Fine weighing on a beam scale is done with a light poise of 22.2 g, slid by finger along the upper bar. It has two halves; this one faces away from the platform, but is read too, by someone standing behind the column.

Datum: the middle of the bar's section.
- Bar: 18 mm high and 5 mm thick, half of it in this part. It must slide without shake.
- Stops on the bar are 356 mm apart, and the travel is 330 mm.
- Front half: tapped M3 at (±8, 13.2). The screws are M3 x 8 with 5.6 mm heads, enter from this side and need 4 mm of thread in the front half.
- A leaf spring 6 mm wide presses on the bar from below. Its nib is 7.8 mm off centre, and its 3 mm eye 16.5 mm from the nib.
- Trim slug, 6 x 3 mm, at (0, 13.6), may reach into this half.
- Ticks end 5 mm above the datum.
- Room below: 22 mm, to the fixed covers over the beam's pivots, which the poise passes.
- 4,000 a year.

At 22.2 g for the whole poise, zinc is too heavy: this shape would come to more than twice the mass. Die-cast aluminium A380 gives a piece that is still big enough to grip, 26 x 36 mm and 7.7 mm deep. The 26 mm width follows from the stops.

Cores 6.5 mm deep, above, below and beside the window, bring the mass down and leave a 1.2 mm skin. The upper one gives the trim slug room to grow.

The screw holes are cored, so this half needs no machining. Their seats lie 4 mm from the parting, which leaves 4 mm of an 8 mm screw for the front half and sinks the heads below the face.

A 2.8 mm channel clears the bar by 0.3 mm. Under it is half of the spring's pocket, with a pin for its eye. The window has a tooth at the ticks, like any index.

CAD program (CadQuery, mm):

```python
"""Small poise back."""

import math
import cadquery as cq

BAR = 18
DRAFT = 2
STRIP_H = 12
LARGE_W = 49
SMALL_W = 26
SMALL_D = 7.7
SMALL_H = 36
SMALL_SCREWS = [(-8, 13.2), (8, 13.2)]
POISE_SEAT = 4
SMALL_CORE = 6.5
LEAF_T, LEAF_W, LEAF_R, LEAF_NIB, PRELOAD = 0.3, 6, 1.2, 2.4, 0.6  # the leaf spring
LEAF_PIN = -16.5
LEAF_RIDGE = -11
LEAF_EYE = 3
SMALL_NIB = 7.8
LEAF_H = LEAF_NIB - (LEAF_R + LEAF_T / 2) * (math.sqrt(2) - 1) + LEAF_T
SMALL_FLOOR = -BAR / 2 - LEAF_H + PRELOAD + 0.2  # so high that the unbent nib would reach PRELOAD + 0.2 into the bar


def outline(*corners):
    """A face through corners (x, y) or (x, y, radius)."""
    points = [corner[:2] for corner in corners]
    sketch = cq.Sketch().polygon([*points, points[0]])
    for x, y, *radius in corners:
        if radius:
            corner = cq.selectors.NearestToPointSelector((x, y, 0))
            sketch = sketch.vertices(corner).fillet(radius[0]).reset()
    return sketch


def symmetric(*right):
    return outline(*right, *[(-x, *rest) for x, *rest in reversed(right) if x])


def patch(x0, x1, y0, y1, radius=0):
    return outline(*[(x, y, radius) if radius else (x, y) for x, y in ((x0, y0), (x1, y0), (x1, y1), (x0, y1))])


def pocket(face, depth, draft, radius):
    """What a core takes out of a casting: drafted, with its floor rounded."""
    return cq.Workplane().placeSketch(face).extrude(depth, taper=draft).faces(">Z").edges().fillet(radius)


TICK_TOP = STRIP_H / 2 - 1


def index_window(half, low, high):
    """The window that a poise is read through, with a tooth that points at the tick."""
    return symmetric((half, low, 1.2), (half, high, 1.2), (2, high), (0, TICK_TOP - 1, 0.4))


def small_poise_outside():
    poise = (
        cq.Workplane()
        .placeSketch(patch(-SMALL_W / 2, SMALL_W / 2, -SMALL_H / 2, SMALL_H / 2, 2))
        .extrude(SMALL_D, taper=DRAFT)
        .faces(">Z")
        .edges()
        .fillet(0.8)
    )
    window = (
        cq.Workplane(origin=(0, 0, SMALL_D))
        .placeSketch(index_window(6.5, -7.8, 8.4))
        .extrude(2.8 - SMALL_D, taper=3)
    )
    seats = (
        cq.Workplane(origin=(0, 0, POISE_SEAT))
        .pushPoints(SMALL_SCREWS)
        .circle(3)
        .extrude(SMALL_D, taper=-DRAFT)
    )
    return poise.cut(window).cut(seats)


def spring_pocket():
    """The room of a poise's spring, whose nib stands on x = 0 and whose underside lies on y = 0: a pin that is tight in its eye, and a ridge that lifts its nib 0.3 more."""
    left, right, low, deep = LEAF_PIN - 2.8, LEAF_NIB + 1.2, -LEAF_EYE - 1.3, LEAF_W / 2 + 0.2
    room = outline((left, 1.8), (left, low, 2), (LEAF_PIN + 2.8, low, 2), (LEAF_RIDGE - 0.8, 0), (LEAF_RIDGE, 0), (LEAF_RIDGE + 2, -2.2, 1), (right, -2.2, 1), (right, 1.8))
    pin = cq.Solid.makeCone(LEAF_EYE / 2, LEAF_EYE / 2 + 0.09, deep, cq.Vector(LEAF_PIN, -LEAF_EYE / 2, 0))
    return cq.Workplane().placeSketch(room).extrude(deep, taper=DRAFT).cut(cq.Workplane(obj=pin))


def poise_half(outside, spring_at, cores, screws):
    """The inside: a channel that rides on the bar, a pocket for the leaf spring under it, cores and screw holes."""
    channel = pocket(patch(-LARGE_W, LARGE_W, -BAR / 2 - 0.4, BAR / 2 + 0.05), 2.8, DRAFT, 0.4)
    half = outside
    for room in [*cores, channel, spring_pocket().translate(spring_at)]:
        half = half.cut(room)
    holes = cq.Workplane().pushPoints(screws).circle(1.9).extrude(POISE_SEAT, taper=DRAFT)
    return half.cut(holes).mirror("YZ")


x, y = SMALL_W / 2 - 1.5, SMALL_H / 2 - 1.5
faces = [patch(-4, 4, 10.8, y, 1.2), patch(-4, x, -y, -13.8, 1.2), patch(7.8, x, -7.6, 8.4, 1.2), patch(-x, -7.8, -7.6, 8.4, 1.2)]
cores = [pocket(face, SMALL_CORE, 4, 0.6) for face in faces]

result = poise_half(small_poise_outside(), (SMALL_NIB, SMALL_FLOOR, 0), cores, SMALL_SCREWS)
```
